A small friction wheel moves one axis of a hand-driven microscope stage. Its steel spindle turns in a 6.0 mm thick brass arm, and something must keep the wheel off the arm's upper face.

The spindle is 4.96 mm in diameter there and stands upright. From the shoulder under the arm to the underside of the wheel is 7.4 mm, and we want 0.2 mm of end play in total. The arm's face is flat to 7 mm from the axis.

The part carries only the weight of wheel and spindle, under 0.5 N. The wheel makes about 2.4 turns over the full travel, always by hand. Nobody will oil it, and grease must not reach the wheel's polyurethane tyre. We build 100 stages a year, with one of these in each.

Thickness follows from the stack: 7.4 - 6.0 - 0.2 = 1.2 mm. The part is a plain ring.

No lubricant is allowed, so I choose acetal, which slides dry on both brass and steel. The load is no concern: 0.5 N on 58 mm² is under 0.01 MPa.

The bore is 5.1 mm, loose on the 4.96 mm spindle. The ring only spaces, and the arm's own bore guides the spindle. An outside of 10 mm gives the wheel a broad enough land and stays 2 mm inside the arm's flat.

It is drilled and parted from rod. The parting cut sets the one size that matters, the thickness, so that is what to measure.

The part in FreeCAD (millimetres):

```python
"""Y spacer. The Y wheel rests on it"""

import FreeCAD as App
import Part
from FreeCAD import Vector

Y_WHEEL_Z = 0.2
SWING_Z = (-7, -1)
PULLEY_JOURNAL = 5


def make_ring(outside, inside, height):
    """A plain ring, with its underside at z = 0."""
    ring = Part.makeCylinder(outside / 2, height)
    return ring.cut(Part.makeCylinder(inside / 2, height))


result = make_ring(10, PULLEY_JOURNAL + 0.1, Y_WHEEL_Z - SWING_Z[1])
Part.show(result)
```
